- Lower shell of a toy's turret, which turns endlessly on the leg base. Datum: turning axis and floor; x rearward, y right, z up.
- Leg base: a bearing ring with a bore of 48.4 mm and its top at z = 123.6, and a rim 92 mm across. A retaining ring runs below, from z = 117.8 down, on four screws at (±6.3, ±19.5).
- Leg linkage passes through the middle, within a radius of 19.5 mm and no more than 16 mm to either side in y.
- A gearbox 17.6 mm wide stands at z = 125.5, from x = -36 to 31. Its front leans out, to x = -38.9 at z = 128.
- The turning pinion's stem, 10.3 mm across, runs at (-10.9, 30.1).
- Battery box: underside at z = 133, middle at y = -26.3. Its door is at the rear, from y = -44 to -9 and from z = 133.5 up.
- A lifting unit 23.6 mm wide slides in from the front at y = 34, down to z = 140.7.
- The upper shell meets it at z = 149, with screws at (37, 20), (-35, -25) and (9.5, 41.5).
- Turret drive: gear axles of 2 mm at (2.6, 27.4) and (14.4, 20.5). A plate lies over the gears, with its underside at z = 137.1 and screws at (-25, 24) and (24, 14).
- Main board: underside at z = 168.6, screws at (-21.3, -45.4) and (21.3, -45.4).
- Launcher's socket: in the rear wall at y = 5, 7.4 mm wide, from z = 143.2 up to the joint.
- Loads: 47 N down on the bearing, 0.5 N m of twist.
- 100,000 a year.

Most things in the turret take their place from this shell, so bearing, gear centres and seats are moulded together in ABS.

A neck of 48.2 mm turns in the bearing ring with 0.2 mm of play. The floor, 1.8 mm thick, rests on top of the ring and takes the 47 N. The neck's 44.2 mm bore clears the linkage. Four bosses inside it take the retainer's screws. They narrow upward, from 5.2 mm at the foot to 4.9 mm at the top, because the core leaves the bore that way; if they narrowed downward, they would trap it by 0.13 mm a side.

The pinion's stem runs in a boss 4.9 mm long, greased, right above its teeth, so the tooth force has little lever.

A low fence keeps the gearbox in place. The inner face of its front wall is at x = -39.1, which clears the gearbox's leaning front by 0.16 mm at the wall's top; at x = -38.8 the wall would cut 0.14 mm into it. Posts and ribs carry the gears' axles and the battery box.

The openings for the door and the lifting unit run up to the joint at z = 149. The core can therefore step into them, and the mould needs no slides.

A skirt reaches down to z = 119.5 round the leg base's rim, with about 0.3 mm of room, and covers the gap.

The part in CadQuery (millimetres):

```python
"""Turret base."""

import math
import cadquery as cq

WALL, DRAFT, LEAST_DRAFT = 1.5, 1, 0.6
PILOT = 1.85
BOSS_D = 4.8
SPIGOT = 1
PLAY = 0.2  # running clearance on a diameter
TIGHT = 0.03
MODULE = 0.5
PINION, WHEEL = 10, 45
STAGE = MODULE * (PINION + WHEEL) / 2
AXLE, WHEEL_W, PINION_W = 2, 2.2, 2.8
HUB_R = 46
RING_TEETH = 90
RING_MODULE = 0.8
BUSH_BORE = 24.2
CASE_IN = 7.3
CASE_OUT = CASE_IN + WALL
TURRET_R = 48.4
SKIRT_Z = 119.5
BAND_Z = 129.5
SEAM_Z = 149
TURRET_FLOOR = (123.7, 125.5)
TURRET_WALL = 1.6
POD, POD_FOOT, POD_KNEE = [(37, 29), (25, 52), (-25, 52), (-37, 29)], [(35.5, 29), (29, 41.3), (-29, 41.3), (-35.5, 29)], 146
POD_RIBS, POD_RIB_PITCH = 7, 6.6
NECK_R = 22
NECK_FOOT = 117.8
NECK_SCREW_R, NECK_SCREW_ANGLES = 20.5, (72, 108, 252, 288)
COVER_SCREWS = [(37, 20), (-35, -25), (9.5, 41.5)]
GUN_SOCKET_AT = (41.2, 5)
GUN_SOCKET = (7.4, 5.75, 7)
TURN_PINION_ANGLE, TURN_CLUSTER_WAY, TURN_MOTOR, SMALL_WHEEL = 110, -11, (21, 28), 30
TURN_CLUTCH_Z = 128.7
TURN_PLATE_Z = 137.1
TURN_STEM_D = 10.3
TURN_WHEEL_TOPS = (134.1, 136.9)
TURN_PLATE_SCREWS = [(-25, 24), (24, 14)]
BAY_AT, BAY_FRONT, BAY_MOUTH, BAY_IN = (-26.3, 149.5), -26, 27, 15.04
DOOR_Y, DOOR_FOOT = (-44, -9), 133.5
BOARD_AT = (0, -30.5)
BOARD_Z = 168.6
BOARD_SCREWS = [(-21.3, -14.9), (21.3, -14.9)]
GUN_Y, ELEVATOR_W = 34, 11.8
ELEVATOR = [(-89.5, 153.5, 1.5), (-60, 153.5), (-60, 145.8), (-53, 145.8), (-51, 140.7), (4, 140.7, 2), (4, 170.2), (-4.2, 170.2), (-4.2, 172), (-89.5, 172, 1.5)]
ORIGIN = (0, 0)


def polar(r, angle, centre=ORIGIN):
    return centre[0] + r * math.cos(math.radians(angle)), centre[1] + r * math.sin(math.radians(angle))


def bearing_of(a, b):
    return math.degrees(math.atan2(b[1] - a[1], b[0] - a[0]))


def meet(a, ra, b, rb, side):
    """The point ra from a and rb from b, to the left (1) or right (-1) of the line between them."""
    d = math.dist(a, b)
    return polar(ra, bearing_of(a, b) + side * math.degrees(math.acos((ra * ra + d * d - rb * rb) / (2 * ra * d))), a)


def box(x0, y0, x1, y1):
    return [(x0, y0), (x1, y0), (x1, y1), (x0, y1)]


def bar(a, b, width):
    """A strip from a to b."""
    way = bearing_of(a, b)
    return [polar(width / 2, way + turn, p) for p, turn in ((a, -90), (b, -90), (b, 90), (a, 90))]


def both_sides(half):
    """An outline that is symmetric about the x axis, from its half at +y."""
    return [*half, *((x, -y) for x, y in reversed(half))]


def rim(corners, inset=0, z=0):
    """The corners of a closed outline at height z, moved in by inset."""
    points = [cq.Vector(x, y, z) for x, y in corners]
    hand = math.copysign(1, sum(a.x * b.y - a.y * b.x for a, b in zip(points, points[1:] + points[:1])))
    tips = []
    for k, point in enumerate(points):
        a, b = (point - points[k - 1]).normalized(), (points[(k + 1) % len(points)] - point).normalized()
        tips.append(point + cq.Vector(-a.y - b.y, a.x + b.x, 0) * (hand * inset / (1 + a.dot(b))))
    return tips


def polygon_face(points):
    return cq.Face.makeFromWires(cq.Wire.makePolygon(points, close=True))


def lofted(sections):
    """A ruled loft through closed outlines of (x, y, z) corners, whose flat sides are true planes."""
    sections = [[cq.Vector(p) for p in section] for section in sections]
    faces = [polygon_face(sections[0]), polygon_face(sections[-1])]
    for lower, upper in zip(sections, sections[1:]):
        for k in range(len(lower)):
            a, b, c, d = lower[k - 1], lower[k], upper[k], upper[k - 1]
            if abs((b - a).cross(c - a).dot(d - a)) < 1e-6:
                faces.append(polygon_face([a, b, c, d]))
            else:
                faces.append(cq.Face.makeRuledSurface(cq.Edge.makeLine(a, b), cq.Edge.makeLine(d, c)))
    return cq.Workplane(obj=cq.Solid.makeSolid(cq.Shell.makeShell(faces)))


def drafted(corners, z0, z1, draft, inset=0):
    """The outline at z0, drawn to z1 with draft."""
    far = inset + abs(z1 - z0) * math.tan(math.radians(draft))
    return lofted([rim(corners, inset, z0), rim(corners, far, z1)])


def turned(profile, at=(ORIGIN,)):
    """A profile of (radius, z) corners, revolved about z at each place."""
    solid = cq.Workplane("XZ").polyline(profile).close().revolve(360, (0, 0, 0), (0, 1, 0)).val()
    return cq.Workplane("XY").newObject([solid.moved(cq.Location((x, y, 0))) for x, y in at])


def post(d, z0, z1, at=(ORIGIN,), draft=DRAFT, bevel=0):
    """A round of diameter d at z0 that narrows to z1 by its draft."""
    edge = z1 - math.copysign(bevel, z1 - z0)
    r = d / 2 - abs(edge - z0) * math.tan(math.radians(draft))
    return turned([(0, z0), (d / 2, z0), (r, edge), *[(r - bevel, z1)] * bool(bevel), (0, z1)], at)


def hole(d, z0, z1, at=(ORIGIN,), draft=0, lead=0):
    """A hole that opens at z0, with a lead-in there."""
    mouth = [(d / 2 + lead, z0), (d / 2, z0 + math.copysign(lead, z1 - z0))] if lead else [(d / 2, z0)]
    return turned([(0, z0), *mouth, (d / 2 - abs(z1 - z0) * math.tan(math.radians(draft)), z1), (0, z1)], at)


def bore(d, z0, z1, at=(ORIGIN,), lead=0):
    """A drafted hole that opens at z0 and narrows to d at z1."""
    return hole(d + 2 * abs(z1 - z0) * math.tan(math.radians(LEAST_DRAFT)), z0, z1, at, LEAST_DRAFT, lead)


def pilot(z0, z1, at=(ORIGIN,)):
    """The hole in which a screw forms its thread."""
    return hole(PILOT, z0, z1, at, LEAST_DRAFT, lead=0.3)


TURN_PINION = polar(RING_MODULE * (RING_TEETH - PINION) / 2, TURN_PINION_ANGLE)
TURN_CLUSTER = polar(STAGE, TURN_CLUSTER_WAY, TURN_PINION)
TURN_SMALL = meet(TURN_CLUSTER, STAGE, TURN_MOTOR, MODULE * (SMALL_WHEEL + PINION) / 2, -1)
BOARD_POSTS = [(BOARD_AT[0] + x, BOARD_AT[1] + y) for x, y in BOARD_SCREWS]
GUN_SOCKET_Z = SEAM_Z - GUN_SOCKET[1] / 2 - 0.05
NECK_SCREWS = [polar(NECK_SCREW_R, a) for a in NECK_SCREW_ANGLES]
ELEVATOR_SLOT = (GUN_Y - ELEVATOR_W - 0.1, GUN_Y + ELEVATOR_W + 0.1)


def turret_form(wall):
    """The drum of the turret with its two pods, below the seam."""
    pods = both_sides(POD)
    foot = TURRET_FLOOR[1] if wall else BAND_Z
    pod = lofted([rim(both_sides(POD_FOOT), wall * 1.3, BAND_Z + 0.5), rim(pods, wall * 1.1 + 0.05, POD_KNEE + wall / 2), rim(pods, wall, SEAM_Z)])
    return turned([(0, foot), (TURRET_R - wall - 0.25, foot), (TURRET_R - wall, SEAM_Z), (0, SEAM_Z)]).union(pod)


def pod_ribs():
    return [(k - (POD_RIBS - 1) / 2) * POD_RIB_PITCH for k in range(POD_RIBS)]


def base_notches():
    """The ways for the battery door, the elevator and the launcher's socket."""
    (x, y), (length, width, _) = GUN_SOCKET_AT, GUN_SOCKET
    return [drafted(box(BAY_MOUTH, DOOR_Y[0] - 0.2, 60, DOOR_Y[1] + 0.2), SEAM_Z, DOOR_FOOT - 0.1, LEAST_DRAFT, inset=-0.15),
            drafted(box(-60, ELEVATOR_SLOT[0], -20, ELEVATOR_SLOT[1]), SEAM_Z, ELEVATOR[4][1], LEAST_DRAFT, inset=-0.09),
            drafted(box(x, y - length / 2, 60, y + length / 2), SEAM_Z, GUN_SOCKET_Z - width / 2, LEAST_DRAFT, inset=-0.1)]


low, floor = TURRET_FLOOR
base = turret_form(0)
base = base.union(turned([(0, BAND_Z), (TURRET_R - 0.55, BAND_Z), (TURRET_R - 0.7, SKIRT_Z), (HUB_R + 0.3, SKIRT_Z), (HUB_R + 0.2, low), (0, low)]))  # the band that runs round the hub
for x in pod_ribs():
    for way in (1, -1):
        base = base.union(lofted([
            [(x - w, way * y0, z), (x + w, way * y0, z), (x + w, way * y1, z), (x - w, way * y1, z)]
            for z, w, y0, y1 in ((139, 1.8, 46.3, 47.4), (POD_KNEE - 1, 2.1, 50.5, 52.9), (SEAM_Z, 2.2, 51, 53))
        ]))
base = base.cut(turret_form(TURRET_WALL))

fence = box(-39.1, -CASE_OUT - 0.1, 31.1, CASE_OUT + 0.1)
base = base.union(drafted(fence, floor, floor + 2.5, 0, inset=-1.2))  # fence round the walking gearbox, clear of its leaning front
base = base.cut(drafted(fence, floor, floor + 2.5, 0))

base = base.union(post(2 * BUSH_BORE - PLAY, low, NECK_FOOT, draft=LEAST_DRAFT))
base = base.cut(hole(2 * NECK_R + 0.2, floor + 2.5, NECK_FOOT, draft=LEAST_DRAFT))
base = base.union(post(BOSS_D + 0.4, NECK_FOOT, floor, NECK_SCREWS))  # they narrow upward, the way the core leaves
base = base.cut(pilot(NECK_FOOT, floor, NECK_SCREWS))

base = base.union(post(TURN_STEM_D + 3.4, floor, TURN_CLUTCH_Z - 0.1, [TURN_PINION]))
base = base.cut(bore(TURN_STEM_D + 0.02, TURN_CLUTCH_Z - 0.1, low, [TURN_PINION], lead=0.3))  # a greased bearing
for at, top in zip((TURN_CLUSTER, TURN_SMALL), TURN_WHEEL_TOPS):
    shoulder = top - WHEEL_W - PINION_W - 0.1
    base = base.union(post(4.2, floor, shoulder, [at]))
    base = base.cut(hole(AXLE - TIGHT, shoulder, floor, [at], lead=0.2))

outside = cq.Workplane("XY", origin=(0, 0, BAND_Z)).circle(60).extrude(SEAM_Z - BAND_Z).cut(turret_form(TURRET_WALL / 2))
for at in BOARD_POSTS:  # they carry the main board
    board_post = turned([(0, BAND_Z), (BOSS_D / 2 + 0.25, BAND_Z), (BOSS_D / 2 - 0.15, BOARD_Z), (0, BOARD_Z)], [at])
    base = base.union(board_post.cut(outside))
base = base.cut(pilot(BOARD_Z, BOARD_Z - 9, BOARD_POSTS))

(x, y), (length, width, _) = GUN_SOCKET_AT, GUN_SOCKET
for way in (1, -1):  # these ribs carry the launcher's socket and back it
    base = base.union(drafted(box(x - 1.6, y + way * (length / 2 - 1.7), TURRET_R - 1.2, y + way * (length / 2 + 0.1)), floor, SEAM_Z - 0.2, LEAST_DRAFT))

base = base.union(post(BOSS_D + 0.3, floor, TURN_PLATE_Z, TURN_PLATE_SCREWS))
base = base.cut(pilot(TURN_PLATE_Z, floor, TURN_PLATE_SCREWS))

base = base.union(post(BOSS_D + 0.7, floor, SEAM_Z + SPIGOT, COVER_SCREWS, draft=0.9, bevel=0.3))
for at in COVER_SCREWS[:2]:
    base = base.union(drafted(bar(at, polar(TURRET_R - 1.1, bearing_of(ORIGIN, at)), 3.2), floor, SEAM_Z - 0.2, LEAST_DRAFT))
base = base.cut(pilot(SEAM_Z + SPIGOT, SEAM_Z - 7, COVER_SCREWS))
base = base.cut(hole(3, low, SEAM_Z - 8.5, COVER_SCREWS, draft=0.8))

bay = BAY_AT[1] - BAY_IN - WALL
for x, rise in ((BAY_FRONT - 0.75, 3), (BAY_FRONT + 4, 0.35), (BAY_MOUTH - WALL - 0.75, -0.05), (BAY_MOUTH + 0.75, -0.05)):  # saddles of the battery box
    base = base.union(drafted(box(x - 0.7, BAY_AT[0] - 7, x + 0.7, BAY_AT[0] + 6.8), floor, bay + rise, LEAST_DRAFT))

for notch in base_notches():
    base = base.cut(notch)

result = base
```
